A light sheet-like housing, about 55 g, covers a sensor on the side of an upright air cylinder and needs holding at its top. The cylinder's uppermost 30 mm is a 70 mm aluminium cylinder, plain but for two opposite spanner holes, 4.2 mm wide and 4 mm deep, at 7 mm height. It must not be drilled for this, since it contains seals; its lower end is the datum. The housing's roof rests at 30 mm height, its inside is 28 mm wide and reaches 55 mm from the cylinder's axis, and the sensor ends 3 mm below the datum. It sees only handling knocks and borated drips; ten a year.

As the cylinder may not be drilled, the holder has to grip it. A band with a 70.03 mm bore and a 3 mm wall uses the full 30 mm of height and stays above the sensor. One 3 mm slit lets it close, and two M3 screws, one above the other, pull the slit together through a lug. The near half of the lug has clearance holes and the far half is tapped, so no nuts are needed. A matching lug without a slit stands opposite.

A tab 19 mm wide and 8 mm high reaches 52 mm from the axis, inside the housing. Its top is level with the band's, and two M3 threads at 46 mm take the screws through the housing's roof.

Lugs and tab rule out plain turning, so it is milled from aluminium 6061. The bore is finished while the ring is still closed, because a slit ring would spring under the tool.

The part in CadQuery (millimetres):

```python
"""Band that holds a sensor's housing on an air cylinder. The cylinder's axis is z, up is +z, and the brief's datum lies at z = -127."""

import cadquery as cq

CLEARANCE = {2: 2.4, 2.5: 2.9, 3: 3.4, 4: 4.5, 5: 5.5, 6: 6.6}
LEAD_IN = 0.5
BARREL_D = 70
BAND_D, BAND_Z, BAND_LUG, BAND_SLIT = 76, (-127, -97), (46, 14, -107), 3

band_bolts = [(BAND_LUG[0] - 4, BAND_Z[0] + z) for z in (5, 15)]
side_bolts = [(-5, -46), (5, -46)]
bolt_d = 3

(low, high), (reach, width, lug_top) = BAND_Z, BAND_LUG


def disc(z0, z1):
    return cq.Workplane("XY", origin=(0, 0, z0)).circle(BAND_D / 2).extrude(z1 - z0)


lugs = (
    cq.Workplane("XY", origin=(0, 0, low))
    .rect(2 * reach, width)
    .extrude(lug_top - low)
    .edges("|Z")
    .fillet(1)
    .union(disc(low, lug_top))
    .edges("|Z")
    .edges(cq.selectors.BoxSelector((-40, -width, low), (40, width, high)))
    .fillet(2.2)
)

boss = (
    cq.Workplane("XY", origin=(0, -26, high - 8))
    .rect(19, 52)
    .extrude(8)
    .edges("|Z and <Y")
    .fillet(2)
    .union(disc(high - 8, high))
    .edges("|Z")
    .edges(cq.selectors.BoxSelector((-10, -40, low), (10, -30, high)))
    .fillet(3.2)
)

bore_r = (BARREL_D + 0.03) / 2
bore = (
    cq.Workplane("XZ")
    .polyline([
        (0, low),
        (bore_r + LEAD_IN, low),
        (bore_r, low + LEAD_IN),
        (bore_r, high),
        (0, high),
    ])
    .close()
    .revolve(360, (0, 0, 0), (0, 1, 0))
)

slit = cq.Workplane("XY", origin=(reach / 2, 0, low)).rect(reach, BAND_SLIT).extrude(high - low)

clearance_holes = (
    cq.Workplane("XZ", origin=(0, -width / 2, 0))
    .pushPoints(band_bolts)
    .circle(CLEARANCE[bolt_d] / 2)
    .extrude(-(width / 2 + 0.5))
)
band_threads = (
    cq.Workplane("XZ", origin=(0, BAND_SLIT / 2, 0))
    .pushPoints(band_bolts)
    .circle(bolt_d / 2)
    .extrude(-(width - BAND_SLIT) / 2)
)
side_threads = (
    cq.Workplane("XY", origin=(0, 0, high))
    .pushPoints(side_bolts)
    .circle(bolt_d / 2)
    .extrude(-8)
)

result = (
    lugs.union(disc(lug_top, high))
    .union(boss)
    .cut(bore)
    .cut(slit)
    .cut(clearance_holes)
    .cut(band_threads)
    .cut(side_threads)
)
```
